Under a mower's deck a V-belt joins the engine to a generator. Design the cover that keeps cuttings and stones out of it and comes off for a belt change. 500 a year.

- Datum: the crankshaft axis and the deck's flat underside.
- Both pulleys are 94 mm in diameter. The generator's axis lies 215 to 260 mm behind, as the belt is tightened.
- The generator's end bolt reaches 59.4 mm down.
- A 45 mm cutter hub continues downward on the crankshaft axis.
- Bolt ends on the cutter sweep past 69 mm down, at a radius of 190 mm.
- Keep clear: engine bolts 88 mm to each side and 51 mm behind; generator washers of 20 mm, 82 mm to each side, which slide with it; deck stiffeners 112 mm to each side; the deck's rear wall, 318 mm behind.

The cover has to fit between the generator's bolt and the cutter's bolts. A tray 65 mm deep in 2 mm sheet leaves 3.6 mm above its floor and 4 mm below it.

It is 116 mm wide, 9 mm clear of each pulley inside. It runs from 55 mm ahead of the crankshaft to 314 mm behind, which covers the generator's rearmost setting and stays 4 mm off the deck's wall. A 51 mm hole passes the cutter hub with 3 mm all round, so the cutter has to come off before the tray.

Four tabs, each with a 6.6 mm hole for an M6 bolt, hold it to the deck. They sit 140 and 285 mm behind the crankshaft, so the generator's washers slide between them. Elsewhere the walls stop 2 mm short of the deck, since a 6 mm gap would let in cuttings and small stones. A 2 mm relief slit on each side of a tab frees its bend.

DC01 sheet is laser cut, folded and powder coated. The corners stay unwelded, since the tray only has to shield.

Above the floor's bends the walls run on at the corners to within 0.5 mm of each other. Ended 6 mm short of the corner, they would leave it 5.7 mm open. Where the bends end, a hole of about 3 mm stays under each corner, much like the gap round the cutter hub, so only finer bits get in.

The part in FreeCAD (millimetres):

```python
"""Belt guard. A tray under the belt with four tabs."""

import math

import FreeCAD as App
import Part
from FreeCAD import Vector

SIDES = (-1, 1)  # left, right
CLEAR = {3: 3.4, 4: 4.5, 5: 5.5, 6: 6.6, 8: 9, 10: 11, 12: 13}  # clearance holes
SHEET, SHEET_R = 2, 2  # covers, and their inner bend radius
HUB_D = 45
SHIELD_W, SHIELD_H, SHIELD_FRONT, SHIELD_REAR, SHIELD_TAB, SHIELD_X, SHIELD_Y = 116, 65, 55, -314, 26, 71, (-285, -140)  # belt guard

XZ = App.Rotation(Vector(1, 0, 0), 90)  # profile x, y along x, z
YZ = App.Rotation(Vector(1, 1, 1), 120)  # profile x, y along y, z


def folded(points, thick, radius, position, rotation):
    """The section of a sheet with square folds: one face follows the points, and the metal lies to their left."""
    p = [Vector(x, y, 0) for x, y in points]
    ways = [(b - a).normalize() for a, b in zip(p, p[1:])]
    left = [Vector(-w.y, w.x, 0) for w in ways]
    other = [q + (a + b) * (thick / (1 + a.dot(b))) for q, a, b in zip(p, left[:1] + left, left + left[-1:])]
    near, far = [0], [0]  # corner radii along the points and along the other face
    for a, b in zip(ways, ways[1:]):
        outer = a.cross(b).z > 0
        near.append(radius + thick if outer else radius)
        far.append(radius if outer else radius + thick)
    near.append(0)
    far.append(0)
    corners = p + other[::-1]
    radii = near + far[::-1]

    bends = []
    for i, (c, r) in enumerate(zip(corners, radii)):
        u = (corners[i - 1] - c).normalize() * r
        v = (corners[(i + 1) % len(corners)] - c).normalize() * r
        bends.append((c + u, c + (u + v) * (1 - math.sqrt(0.5)), c + v, r))
    edges = []
    for i, (start, middle, end, r) in enumerate(bends):
        edges.append(Part.LineSegment(bends[i - 1][2], start).toShape())
        if r:
            edges.append(Part.Arc(start, middle, end).toShape())
    section = Part.Face(Part.Wire(edges))
    section.Placement = App.Placement(position, rotation)
    return section


SHIELD_SCREWS = [(s * SHIELD_X, y) for s in SIDES for y in SHIELD_Y]

half, tab = SHIELD_W / 2, SHIELD_X + 10
rim, relief, seam = 2, SHEET + SHEET_R + 0.5, 0.5  # from the deck to the walls, just past a bend, and between the walls at the corners
length = SHIELD_FRONT - SHIELD_REAR

across = folded([(-half, -rim), (-half, -SHIELD_H), (half, -SHIELD_H), (half, -rim)], SHEET, SHEET_R, Vector(0, SHIELD_FRONT - relief, 0), XZ)
guard = across.extrude(Vector(0, 2 * relief - length, 0))
along = folded([(SHIELD_REAR, -rim), (SHIELD_REAR, -SHIELD_H), (SHIELD_FRONT, -SHIELD_H), (SHIELD_FRONT, -rim)], SHEET, SHEET_R, Vector(relief - half, 0, 0), YZ)
parts = [along.extrude(Vector(2 * (half - relief), 0, 0))]

# above the floor's bends the walls run on to the corners
wall_z, wall_h = relief - SHIELD_H, SHIELD_H - relief - rim
wall_w = SHIELD_W - 2 * (SHEET + seam)
for y in (SHIELD_FRONT - SHEET, SHIELD_REAR):
    parts.append(Part.makeBox(wall_w, SHEET, wall_h, Vector(-wall_w / 2, y, wall_z)))
for x in (-half, half - SHEET):
    parts.append(Part.makeBox(SHEET, length, wall_h, Vector(x, SHIELD_REAR, wall_z)))
guard = guard.multiFuse(parts).removeSplitter()

# room for each tab and a relief slit on both sides of it
room = SHIELD_TAB + 2 * SHEET
for y in SHIELD_Y:
    guard = guard.cut(Part.makeBox(SHIELD_W, room, relief, Vector(-half, y - room / 2, -relief)))

tabs = []
for y in SHIELD_Y:
    section = folded([(-tab, -SHEET), (-half, -SHEET), (-half, -SHIELD_H), (half, -SHIELD_H), (half, -SHEET), (tab, -SHEET)], SHEET, SHEET_R, Vector(0, y + SHIELD_TAB / 2, 0), XZ)
    tabs.append(section.extrude(Vector(0, -SHIELD_TAB, 0)))
guard = guard.multiFuse(tabs).removeSplitter()

for x, y in SHIELD_SCREWS:
    guard = guard.cut(Part.makeCylinder(CLEAR[6] / 2, SHEET, Vector(x, y, -SHEET)))
guard = guard.cut(Part.makeCylinder(HUB_D / 2 + 3, SHIELD_H, Vector(0, 0, -SHIELD_H)))

result = guard
Part.show(result)
```
